This is the iron core of a three-phase wind generator that has to start in a very light wind, so cogging matters more than the last watt.

Datum: the shaft's axis, and the core's foot at z = 0. Inside it turns a rotor of 78.8 mm diameter and 30 mm length with 12 magnet poles, each giving 0.44 mWb. Outside, two housing halves hold the core in seats of 130.08 mm (below) and 130.16 mm (above), and clamp its end faces beyond radius 63 with 14 kN. The lower seat consists of ribs with gaps at least 6.5 mm wide and 2.8 deep, up to z = 18; one gap, at 45 degrees, should fix the core's angle.

Winding: 153 turns a phase, each of two 0.8 mm wires, in two layers. Rated frequency 39 Hz; torque up to 26 N m when the leads are shorted. 5,000 a year.

Alternating flux asks for thin sheets. At 39 Hz ordinary 0.5 mm M400-50A will do, stamped and interlocked in one die to a 30 mm stack.

I choose 27 slots. With 12 poles they give 108 weak cogging steps a turn, where 36 slots would give 36 strong ones. The bore is 80 mm, for a gap of 0.6 mm.

Half a pole's flux returns through the 5.5 mm yoke: 0.22 mWb over 165 mm² is 1.3 T. The teeth are 5.4 mm wide and parallel, so the slots widen outward to a round bottom. Each slot holds 68 wires, or 34 mm² of copper. Its mouth is 2.2 mm, just enough for two 0.8 mm wires side by side; a wider one would cog more.

The outside is 130 mm, and slips into both seats. A lug on the lowest sheets, 5 mm wide and 12 high, stands out 1.5 mm into the gap at 45 degrees.

CAD program (CadQuery, mm):

```python
"""Stator core."""

import math
import cadquery as cq

LEAD_IN = 0.5  # radius of the lug's corners
STATOR_D, STATOR_BORE, STACK_L, SLOTS = 130, 80, 30, 27
LUG_W, LUG_H, LUG_L, LUG_TURN = 5, 1.5, 12, 45  # a lug on the lowest sheets stands between two ribs of the lower seat, and fixes the core's angle
TOOTH_W, TOOTH_TIP, YOKE, SLOT_MOUTH = 5.4, 1.2, 5.5, 2.2
SLOT_IN, SLOT_OUT = STATOR_BORE / 2 + TOOTH_TIP, STATOR_D / 2 - YOKE
SLOT_FLARE = math.pi / SLOTS  # of each flank, in radians
SLOT_CENTRE = (SLOT_OUT + TOOTH_W / 2) / (1 + math.sin(SLOT_FLARE))  # of the round bottom


def slot_half_width(r, inset):
    """Between parallel teeth the slot widens outward."""
    return r * math.tan(SLOT_FLARE) - (TOOTH_W / 2 + inset) / math.cos(SLOT_FLARE)


def slot_outline(inset, start):
    """The pear-shaped slot that lies along x, from the radius start to its round bottom."""
    near, radius = slot_half_width(start, inset), SLOT_OUT - SLOT_CENTRE - inset
    x, y = SLOT_CENTRE - radius * math.sin(SLOT_FLARE), radius * math.cos(SLOT_FLARE)
    return (
        cq.Workplane("XY")
        .moveTo(x, y)
        .lineTo(start, near)
        .lineTo(start, -near)
        .lineTo(x, -y)
        .threePointArc((SLOT_OUT - inset, 0), (x, y))
        .close()
    )


mouth = (
    cq.Workplane("XY")
    .center(STATOR_BORE / 2, 0)
    .rect(3 * TOOTH_TIP, SLOT_MOUTH)
    .extrude(STACK_L)
)
slot = slot_outline(0, SLOT_IN).extrude(STACK_L).union(mouth)

core = cq.Workplane("XY").circle(STATOR_D / 2).circle(STATOR_BORE / 2).extrude(STACK_L)
for i in range(SLOTS):
    core = core.cut(slot.rotate((0, 0, 0), (0, 0, 1), i * 360 / SLOTS))

lug = (
    cq.Workplane("XY")
    .center(STATOR_D / 2, 0)
    .rect(2 * LUG_H, LUG_W)
    .extrude(LUG_L)
    .edges("|Z")
    .fillet(LEAD_IN)
    .rotate((0, 0, 0), (0, 0, 1), LUG_TURN)
)

result = core.union(lug)
```
